Between our works and the customer's machine, a motor's shaft end must be kept from knocks, rust and dirt.

- Shaft end: 22 mm across, 47 mm long from its shoulder to the tip, with a 1 mm chamfer at the tip.
- A key 8 mm wide runs 36 mm back from the tip, and its top is 14 mm from the axis. It must be covered too.
- Around the shaft, 1.5 mm behind the shoulder, lies the face of a rubber seal 40 mm across. Dust should be kept off it.
- The cover goes on by hand, stays on in transit, and comes off by hand without marking the ground surface.
- It is thrown away after use, so it must cost next to nothing. 20,000 a year.

A soft, cheap cup is wanted, so it is moulded in LDPE, which cannot mark ground steel and stretches enough to grip it.

The walls are 1.8 mm thick. The bore tapers by 0.6 degrees a side, which the mould needs anyway, and I use that taper for the fit. At the mouth the bore is 0.3 mm larger than the shaft in radius, so the cap starts easily. Near the closed end it is up to 0.2 mm smaller, and grips over a length of about 17 mm. A hand can push it on and pull it off.

Transit needs that much grip. Behind the tip's chamfer the bore is 0.36 mm smaller than the shaft across, and an LDPE bore may well come out 0.2 mm wide, which still leaves 0.16 mm. With a bore only 0.1 mm smaller in radius at the closed end, the grip would be 0.16 mm across at most, and some caps would hang loose.

The inside is 47.7 mm deep, so the flange reaches the shoulder before the tip touches the end. A hollow ridge along one side covers the key. The flange is 41 mm across, enough to shade the whole 40 mm seal, and gives fingers an edge to pull.

The cap alone does not keep off rust: damp air gets in at the mouth and through the hollow ridge, which is open at the flange. So the shaft end is wiped with rust-preventive oil before the cap goes on, and the customer wipes it clean before fitting a coupling. Oiled LDPE still has a friction of about 0.1 on steel, ten times the bore's slope of 0.01, so the taper does not push the cap off.

CAD program (CadQuery, mm):

```python
"""Shipping cap. Its flange stands on z = 0; the ridge over the key faces +x. It grips the shaft near its closed end. The shaft end is oiled before it goes on."""

from math import radians, tan
import cadquery as cq

SHAFT_D = 21.99
SHAFT_USABLE = 47
KEY = (8, 7, 36)
CAP_WALL, CAP_FLANGE_D, CAP_RIDGE, CAP_END = 1.8, 41, 17.2, 0.7


def lean(height, angle):
    return height * tan(radians(angle))


CAP_L = SHAFT_USABLE + CAP_END

bore = SHAFT_D / 2 - 0.2 + lean(CAP_L, 0.6)


def cup_and_ridge(wall, edge):
    """The room for the shaft end and its key, grown by a wall. Each is chamfered at its end before they join, since no fillet runs through the sharp corners between them."""
    r, height = bore + wall, CAP_L + wall
    length, width = CAP_RIDGE + 0.5 + wall, KEY[0] + 1.2 + 2 * wall
    ridge = (
        cq.Workplane("XY")
        .center(length / 2, 0)
        .placeSketch(cq.Sketch().rect(length, width).vertices().fillet(wall + 1))
        .extrude(height, taper=0.6)
        .faces(">Z")
        .edges()
        .chamfer(0.8 * edge)  # less than the cup's, so that the two chamfers cross cleanly
    )
    cup = (
        cq.Workplane("XZ")
        .polyline([(0, 0), (r, 0), (r - lean(height - edge, 0.6), height - edge), (r - lean(height, 0.6) - edge, height), (0, height)])
        .close()
        .revolve(360, (0, 0, 0), (0, 1, 0))
    )
    return ridge.union(cup)


flange = cq.Workplane("XY").circle(CAP_FLANGE_D / 2).extrude(CAP_WALL).faces(">Z").edges().fillet(0.8)

result = cup_and_ridge(CAP_WALL, 1).union(flange).cut(cup_and_ridge(0, 0.45))
```
